- Carries one side of an electricity meter's socket on a side wall of 1.5 mm galvanised steel, in an outdoor cabinet. The same part serves left and right.
- Datum: the wall's face, the plane of the socket's back, and the socket's mid-height.
- The socket has two steel-sleeved holes for M5 screws, 24 mm from the wall and 12.7 mm above and below the middle. Screws go in from the front; nobody can reach behind. The upper one also holds and earths the meter's cover.
- Load: a meter is pushed home with 445 N. If the jaws on one side take it all, this part gets 445 x 106.5 / 140 = 339 N, toward the rear.
- An insulator covers the wall from 23.5 mm behind the socket's back.
- Live metal ends 44.5 mm from the wall, 5 mm in front of that plane. Keep 12.7 mm from it.
- 18,000 a year.

The push decides the thickness. 339 N acts 24 mm from the wall, and the bend is 43 mm wide. In 3 mm steel that gives 339 x 24 / (43 x 3² / 6) = 126 MPa. In the wall's own 1.5 mm it would be 504 MPa, and the bracket would fold.

So it is an angle of 3 mm galvanised steel from a progressive die, spot welded to the wall and powder coated with it. At 18,000 a year the die pays.

The shelf reaches 32 mm from the wall, which leaves 13.5 mm to the live metal; 1 mm more would break the 12.7 mm rule. Its two M5 holes are drawn into collars, for 5 mm of thread without a nut behind. Both are plugged while the powder goes on, because the meter's cover is earthed through the upper thread.

The leg widens to 70 mm to spread the push over the thin wall. It is 23 mm long and ends 0.5 mm before the insulator. An 8 mm hole in it takes the welding jig's pin. The bracket is symmetrical, so it fits either wall.

CAD program (build123d, mm):

```python
"""Socket support. The welded leg lies on x = 0, the socket on z = 0. In the cabinet Y is up and Z points to the front."""

from itertools import pairwise
from build123d import *

SIDES = (-1, 1)
SHEET = 1.5  # 16 gauge; inside bend radii are one thickness
COLLAR = 1.4  # default collar height, for 1.5 mm sheet; this part's is SUPPORT_COLLAR
SEAM_LEFT = 210
SEAM_RIGHT = 411
GUTTER_IN = 6.5
COLUMN_HALF = (SEAM_RIGHT - SEAM_LEFT) / 2 - GUTTER_IN
SUPPORT_T, SUPPORT_W, SUPPORT_REACH, SUPPORT_LEG, SUPPORT_LEG_W, SUPPORT_COLLAR = 3, 43, 32, 23, 70, 2
SUPPORT_HOLE, SUPPORT_HOLE_Z = 8, -15  # in the leg, for the welding jig's pin
BASE_SCREW_X = 70
BASE_SCREW_Y = 12.7
LEG_SCREWS, SOCKET_SCREWS = [[(i * BASE_SCREW_X, j * BASE_SCREW_Y) for i in SIDES] for j in (1, -1)]
BASE_SCREWS = LEG_SCREWS + SOCKET_SCREWS
CUT = Mode.SUBTRACT


def bent(*points, t=SHEET, r=None):
    """Section of bent sheet: one face follows the points, the metal lies to their left."""
    r = r or t
    near = [Vector(p) for p in points]
    ways = [(b - a).normalized() for a, b in pairwise(near)]
    lefts = [Vector(-w.Y, w.X) for w in ways]
    far = [p + (a + b) * (t / (1 + a.dot(b))) for p, a, b in zip(near, [lefts[0], *lefts], [*lefts, lefts[-1]])]
    with BuildSketch() as section:
        Polygon(*near, *reversed(far), align=None)
        for k, (a, b) in enumerate(pairwise(ways), 1):
            outer, inner = (near[k], far[k]) if a.cross(b).Z > 0 else (far[k], near[k])
            fillet(section.vertices().sort_by_distance(outer)[0], r + t)
            fillet(section.vertices().sort_by_distance(inner)[0], r)
    return section.sketch


def field(x0, x1, y0, y1, r=0):
    """A rectangle by its edges."""
    with BuildSketch() as shape:
        with Locations(((x0 + x1) / 2, (y0 + y1) / 2)):
            Rectangle(abs(x1 - x0), abs(y1 - y0))
        if r:
            fillet(shape.vertices(), r)
    return shape.sketch


def discs(spots, d):
    with BuildSketch() as shape:
        with Locations(*spots):
            Circle(d / 2)
    return shape.sketch


def along_x(sketch, x0, x1, mode=Mode.ADD):
    """Extrudes a sketch drawn in (y, z)."""
    extrude(Plane.YZ.offset(x0) * sketch, amount=x1 - x0, dir=(1, 0, 0), mode=mode)


def along_y(sketch, y0, y1, mode=Mode.ADD):
    """Extrudes a sketch drawn in (x, z)."""
    extrude(Plane.XZ.offset(-y0) * sketch, amount=y1 - y0, dir=(0, 1, 0), mode=mode)


def along_z(sketch, z0, z1, mode=Mode.ADD, draft=0):
    """Extrudes a sketch drawn in (x, y); with draft it narrows from z0 to z1."""
    faces = [face if z1 > z0 else -face for face in (Plane.XY.offset(z0) * sketch).faces()]
    extrude(faces, amount=abs(z1 - z0), taper=draft, mode=mode)


def collars(along, spots, d, face, far, height=COLLAR):
    """Extruded, tapped holes: the screw enters at face, the collar stands on the far side of the sheet."""
    end = far + (height if far > face else -height)
    along(discs(spots, d + abs(far - face)), far, end)
    along(discs(spots, d), face, end, CUT)


with BuildPart() as support:
    along_y(bent((0, -SUPPORT_LEG), (0, 0), (-SUPPORT_REACH, 0), t=SUPPORT_T), -SUPPORT_W / 2, SUPPORT_W / 2)
    along_x(field(-SUPPORT_LEG_W / 2, SUPPORT_LEG_W / 2, -SUPPORT_LEG, -3 * SUPPORT_T, SUPPORT_T), -SUPPORT_T, 0)  # spreads a meter's push over the wall
    along_x(discs([(0, SUPPORT_HOLE_Z)], SUPPORT_HOLE), -SUPPORT_T, 0, CUT)
    collars(along_z, [(x - COLUMN_HALF, y) for x, y in BASE_SCREWS if x > 0], 5, 0, -SUPPORT_T, SUPPORT_COLLAR)

result = support.part
```
